We need a seal between the motor's terminal box and the sheet-metal seat under it. It keeps splashes of dilute acid and fumes away from the winding's leads, which pass up through the middle. It is static and slightly warm, and the liquid never stands on it.

Everything is measured from the centre of the lead opening:
- The seat is 56 mm square with 5 mm corners. Its flat begins at a radius of 21 mm; inside that the metal curves down into a neck.
- The box's underside is flat out to about 24.5 mm on three sides, and further on the fourth.
- Four M4 screws pass through at ±21 mm both ways.
- Two more M4 holes pierce the box's floor, 11 mm forward and 21 mm to each side. They must not be left open underneath.

The screws draw the faces to 0.8 mm apart. Yearly need: 6,000.

Only splashes and fumes reach this joint, so ordinary NBR rubber is enough. A flat piece cut on a steel-rule die costs little. The sheet is 1 mm thick, and the 0.8 mm gap squeezes it by 20%.

The outside is 54 mm square, 1 mm inside the seat's edge all round, so no rubber sticks out to catch or tear.

The window is 40 mm across. It clears the leads and ends about where the seat's flat begins, so the rubber is pressed right up to the bend. The box's two extra floor holes start 21.7 mm from the centre. They lie over rubber and are closed from below. A much larger window would uncover them.

Four 4.5 mm holes pass the M4 screws. They keep 3.75 mm of rubber to the outer edge and about 7 mm to the window, so the piece does not tear when it is cut or handled.

The model, in CadQuery:

```python
"""Seat gasket."""

import cadquery as cq

M4_CLEAR = 4.5
SEAT_W = 56
NECK_D = 36
BOX_PITCH = 42
GASKET_T = 1

gasket = (
    cq.Workplane("XY")
    .box(SEAT_W - 2, SEAT_W - 2, GASKET_T, centered=(True, True, False))
    .edges("|Z")
    .fillet(5)
    .faces(">Z")
    .workplane(origin=(0, 0, GASKET_T))
    .hole(NECK_D + 4)
    .rarray(BOX_PITCH, BOX_PITCH, 2, 2)
    .hole(M4_CLEAR)
)

result = gasket
```
